To empty a pool robot, the owner lifts its debris basket by a handle on this cover, then opens the cover; loaded with wet dirt, the basket pulls with about 15 N. From the middle of the basket's rim, the well around it is 227 mm wide and reaches 83.5 mm ahead and 84.2 behind, with corners of 38 mm radius in front and 10 behind; the basket's mouth, 203 x 149 mm about the same middle, has corners of 26 and 22 mm; two hooks, 14 mm wide, stand at the rear edge at 60 mm to each side on posts 1.85 mm thick, and reach 2.5 mm ahead of these with their undersides 2.3 mm above the rim, and a spring clip, 20 x 20 mm, sits at the front edge with a 2.2 mm screw 68 mm ahead and a leaf that goes down through a notch in the rim, 2 mm deep. The handle, a bar of 122 x 18 mm whose top lies 11 mm above the rim, has 3.5 mm screws at 46 mm to each side, in bosses 7.2 mm across that stand on the cover; studs on the robot's lid end 8.6 mm above the rim at 76 mm to each side, little water may slip past the edge, and 50,000 are made a year.

Fingers need room under a bar that may hardly stand up, so the cover sinks instead: an oval hollow, 132 x 76 mm, goes down to 12 mm below the rim and leaves 15 mm or more under the handle. Around it the cover rises to 8 mm, just under the lid's studs, which keep it from lifting.

The edge is 2 mm thick, slips under the hooks with 0.3 mm of play, and fills the well to about 0.5 mm a side, so that little water bypasses the basket. A lip, 4 mm deep, locates the cover inside the basket. A recess in front takes the clip.

The handle's pull divides about equally between hooks and clip. Three slits, 1.2 mm wide, let trapped air out. ABS with 2 mm walls is stiff enough, and everything draws vertically, so the mould has no slides.

The model, in CadQuery:

```python
"""Basket cover. The origin is on the floor under the robot, midway between its axles; the middle of the basket's rim lies at (0, -87.5, 150), and -y is ahead."""

import math
import cadquery as cq

WELL_X = 113.5
WELL_FRONT = -171
WELL_BACK = -3.3
WELL = [(WELL_X, WELL_FRONT, 38), (WELL_X, WELL_BACK, 10)]
BASKET = [(103.5, -164, 28), (103.5, -11, 24)]
BASKET_Y = -87.5
BASKET_TOP = 150
BASKET_WALL = 2
RIM_GAP = 0.55
CLIP_W = 20
CLIP_L = 20
CLIP_NOTCH = 2
CLIP_HOLE = 13
CLIP_Y = WELL_FRONT + RIM_GAP + CLIP_NOTCH
HOOK_X = 60
HOOK_W = 14
HOOK_T = 1.85
COVER_VENT_Y = -39
COVER_DOME = 158
GRIP = [(66, BASKET_Y - 38, 37.5), (66, BASKET_Y + 38, 37.5)]
GRIP_FLOOR = 138
GRIP_HOLES = 46
TINY, LARGE = 2.2, 3.5  # thread-forming screws
CLEAR = {TINY: 2.5, LARGE: 3.8}
BOSS = {LARGE: 7.2}
RIM_BACK, HOOK_UNDER = WELL_BACK - RIM_GAP, BASKET_TOP + BASKET_WALL + 0.3


def tan(degrees):
    return math.tan(math.radians(degrees))


def outline(corners, grow=0):
    """A rounded rectangle, symmetric in x, from its front and back corners (x, y, radius), grown outward all round."""
    (x, front, r_front), (_, back, r_back) = corners
    return (
        cq.Sketch()
        .push([(0, (front + back) / 2)])
        .rect(2 * (x + grow), back - front + 2 * grow)
        .reset()
        .vertices("<Y")
        .fillet(r_front + grow)
        .reset()
        .vertices(">Y")
        .fillet(r_back + grow)
        .reset()
    )


def level(z):
    return cq.Workplane("XY", origin=(0, 0, z))


def facing_down(z):
    """A workplane at z that looks down, with y as in the part and x reversed."""
    return cq.Workplane(cq.Plane(origin=(0, 0, z), xDir=(-1, 0, 0), normal=(0, 0, -1)))


def raised_middle(depth=0):
    """The raised middle of the basket's cover."""
    base = BASKET_TOP + BASKET_WALL
    top = outline(BASKET, -17 - depth / 5).moved(cq.Location((0, 0, COVER_DOME - base)))
    return level(base - depth).placeSketch(outline(BASKET, -3.6 - depth / 5), top).loft(ruled=True)


def hand_hollow(depth=0):
    """The oval hollow for the hand."""
    return (
        facing_down(COVER_DOME + 1)
        .placeSketch(outline(GRIP, depth))
        .extrude(COVER_DOME + 1 - GRIP_FLOOR + depth, taper=15)
    )


def clip_seat(depth=0):
    height = COVER_DOME + 1 - (BASKET_TOP + BASKET_WALL - depth)
    grow = depth + 0.2 + height * tan(1)
    back = CLIP_Y + CLIP_L
    return (
        facing_down(COVER_DOME + 1)
        .center(0, (WELL_FRONT + back) / 2)
        .rect(CLIP_W + 2 * grow, back - WELL_FRONT + 2 * grow)
        .extrude(height, taper=1)
    )


posts = [(s * GRIP_HOLES, BASKET_Y) for s in (1, -1)]

# rim, with a notch for the clip
rim = (
    outline(WELL, -RIM_GAP)
    .push([(0, WELL_FRONT)])
    .rect(CLIP_W + 0.4 + 2 * RIM_GAP, 2 * (CLIP_Y - WELL_FRONT), mode="s")
    .reset()
)
cover = level(BASKET_TOP).placeSketch(rim).extrude(BASKET_WALL, taper=1)

# raised middle, hollow below, and the seat of the clip
cover = (
    cover.union(raised_middle())
    .cut(raised_middle(BASKET_WALL).cut(clip_seat(BASKET_WALL)))
    .cut(clip_seat())
)

# lip that fits into the basket
lip = facing_down(BASKET_TOP).placeSketch(outline(BASKET, -BASKET_WALL - 0.3)).extrude(4, taper=4)
lip = lip.cut(level(BASKET_TOP - 4).placeSketch(outline(BASKET, -3.8)).extrude(4, taper=1))
cover = cover.union(lip)

# hollow for the hand
well = hand_hollow(BASKET_WALL).intersect(cq.Workplane("XY").box(400, 400, 2 * (COVER_DOME - 1)))
cover = cover.union(well).cut(hand_hollow())

# the rings that take the tips of the bosses and locate them
collars = (
    level(GRIP_FLOOR - 1)
    .pushPoints(posts)
    .circle(11.4 / 2)
    .extrude(3)
    .cut(level(GRIP_FLOOR - 1).pushPoints(posts).circle((BOSS[LARGE] + 0.4) / 2).extrude(3))
)
cover = cover.union(collars)

# screw holes
cover = cover.cut(level(GRIP_FLOOR - 3).pushPoints(posts).circle(CLEAR[LARGE] / 2).extrude(3))
cover = cover.cut(
    level(BASKET_TOP)
    .center(0, CLIP_Y + CLIP_HOLE)
    .circle(CLEAR[TINY] / 2)
    .extrude(COVER_DOME - BASKET_TOP)
)

# notches for the hooks
hook_grow = 0.2 + (HOOK_UNDER - BASKET_TOP) * tan(1)
hooks = (
    facing_down(HOOK_UNDER)
    .pushPoints([(s * HOOK_X, (RIM_BACK - HOOK_T) / 2) for s in (1, -1)])
    .rect(HOOK_W + 2 * hook_grow, HOOK_T - RIM_BACK + 2 * hook_grow)
    .extrude(HOOK_UNDER - BASKET_TOP, taper=1)
)
cover = cover.cut(hooks)

# air vents
vents = (
    level(COVER_DOME - 3)
    .center(0, COVER_VENT_Y)
    .rarray(3.5, 1, 3, 1)
    .rect(1.2, 6)
    .extrude(4)
    .edges("|Z")
    .fillet(0.5)
)
cover = cover.cut(vents)

result = cover
```
